This housing holds the valves and electrics of a glass lifter, indoors, 30 a year. Positions are across and up from the middle of its back. Four M8 screws hold it at ±122, ±165. Grommets with 28 mm necks surround vacuum sockets at 0, 76 and 0, 112; four with 14 mm necks pass hoses at ±64, 85 and ±64, 116. Eight M22 controls sit in the left wall, 52 mm from the back, at 160, 105, 60, 26, -8, -44, -100 and -154 up. The floor takes four M22 devices, 76 mm from the back, at -72, 2, 86 and 122 across. Four hoses with 14 mm grommets leave it at 33, 42, 61 and 106 across, 55.5, 84, 84 and 53 mm from the back. The mains inlet in the floor brings in 230 V, so an M5 earth stud is welded to the floor inside, at -36 across and 76 mm from the back. Inside goes a plate of 276 x 364 mm, with units up to 86 mm from the back. A flat steel rim, 10 mm wide and 4 mm thick, is made separately and welded to the front edge; it takes the screws and the gasket of a separate door, which closes the front.

With this many holes and only thirty boxes a year, one laser-cut blank folded on four sides is the cheapest route: every hole is cut flat, before bending. I use DC01 sheet, 1.5 mm thick, which folds cleanly to a 3 mm inside radius.

The tray is 300 x 400 mm, which leaves about 10 mm beside the mounting plate. Its walls are 98 mm deep, enough to cover the units; hoses may loop into the door. Small reliefs at the bend ends keep the corners from tearing, and the corners are then welded tight.

M22 devices get 22.3 mm holes. The screw holes are 9 mm for M8, and the grommet holes match their necks. I add a 6 mm weep hole in the floor, at -120 across, so condensation can't collect.

CAD program (CadQuery, mm):

```python
"""Cabinet."""

import math

import cadquery as cq

CLEAR = {3: 3.4, 4: 4.5, 5: 5.5, 8: 9, 10: 11, 12: 13.5}
PLATE = 10
MAST = 100
TANK_PORTS = (376, 412)
STRAP_ZS = (135, 465)
STRAP_SCREW_X = 122
CAB_W = 300
CAB_H = 400
CAB_DEPTH = 98
CAB_Z = 300
SHEET, BEND_R, CORNER_GAP, RELIEF = 1.5, 3, 0.2, 1
CAB_BACK = -MAST / 2 - PLATE
PANEL_HOLE, CONTROL_Y, FLOOR_Y = 22.3, -112, -136
CONTROLS = dict(free_a=460, gauge=405, green=360, red=326, suck=292, turn=256, stop=200, main=146)  # left wall
FLOOR = dict(mains=-72, sounder=2, air=86, free_b=122)
VENTS = dict(valve=(42, -144), ejector=(61, -144), drain=(106, -113))  # exhausts and condensate are piped out through the floor
WEEP_X, WEEP_D = -120, 6
HOSE_HOLES = [(x, z) for x in (-64, 64) for z in (385, 416)]
TANK_WINDOW, GROMMET_HOLE = 28, 14
DECK_T = 4
DECK_GAP = 8
DECK_Y = CAB_BACK - SHEET - DECK_GAP - DECK_T
CAB_SCREWS = [(x, z) for x in (-STRAP_SCREW_X, STRAP_SCREW_X) for z in STRAP_ZS]
OUTLET_ELBOW = (17, 24)
BLOCK_AT = (33, 190)
BLOCK_SIZE = (40, 110, 25)
OUTLET = (BLOCK_AT[0], DECK_Y - BLOCK_SIZE[2] - OUTLET_ELBOW[0])
BACK_HOLES = [(x, z - CAB_Z, d) for spots, d in ((CAB_SCREWS, CLEAR[8]), (HOSE_HOLES, GROMMET_HOLE), ([(0, z) for z in TANK_PORTS], TANK_WINDOW)) for x, z in spots]
LEFT_HOLES = [(z - CAB_Z, CAB_BACK - CONTROL_Y, PANEL_HOLE) for z in CONTROLS.values()]
FLOOR_HOLES = [(x, CAB_BACK - y, d) for spots, d in (([(x, FLOOR_Y) for x in FLOOR.values()], PANEL_HOLE), ([OUTLET, *VENTS.values()], GROMMET_HOLE), ([(WEEP_X, FLOOR_Y)], WEEP_D)) for x, y in spots]
depth = CAB_DEPTH
back = BACK_HOLES
left = LEFT_HOLES
floor = FLOOR_HOLES

outer = BEND_R + SHEET  # the corners meet inside edge to inside edge, and are welded tight and dressed; the beads are left out
part = cq.Workplane("XY").box(CAB_W - 2 * outer, CAB_H - 2 * outer, SHEET, centered=(True, True, False))
for turn, across, along in ((0, CAB_W, CAB_H), (90, CAB_H, CAB_W), (180, CAB_W, CAB_H), (270, CAB_H, CAB_W)):
    edge = across / 2
    bend_x = edge - outer
    diagonal = math.sqrt(0.5)
    bend = (
        cq.Workplane("XZ")
        .moveTo(bend_x, 0)
        .threePointArc((bend_x + outer * diagonal, outer - outer * diagonal), (edge, outer))
        .lineTo(edge, outer + RELIEF)
        .lineTo(edge - SHEET, outer + RELIEF)
        .lineTo(edge - SHEET, outer)
        .threePointArc((bend_x + BEND_R * diagonal, outer - BEND_R * diagonal), (bend_x, SHEET))
        .close()
        .extrude(along / 2 - outer, both=True)
    )
    wall = (
        cq.Workplane("XZ")
        .moveTo(edge - SHEET, outer + RELIEF)
        .rect(SHEET, depth - outer - RELIEF, centered=False)
        .extrude(along / 2 - SHEET - CORNER_GAP, both=True)
    )
    part = part.union(bend.union(wall).rotate((0, 0, 0), (0, 0, 1), turn))

for plane, holes, reach in (("XY", back, SHEET), ("YZ", left, -CAB_W), ("XZ", floor, CAB_H)):
    for u, v, d in holes:
        part = part.cut(cq.Workplane(plane).center(u, v).circle(d / 2).extrude(reach))

result = part
```
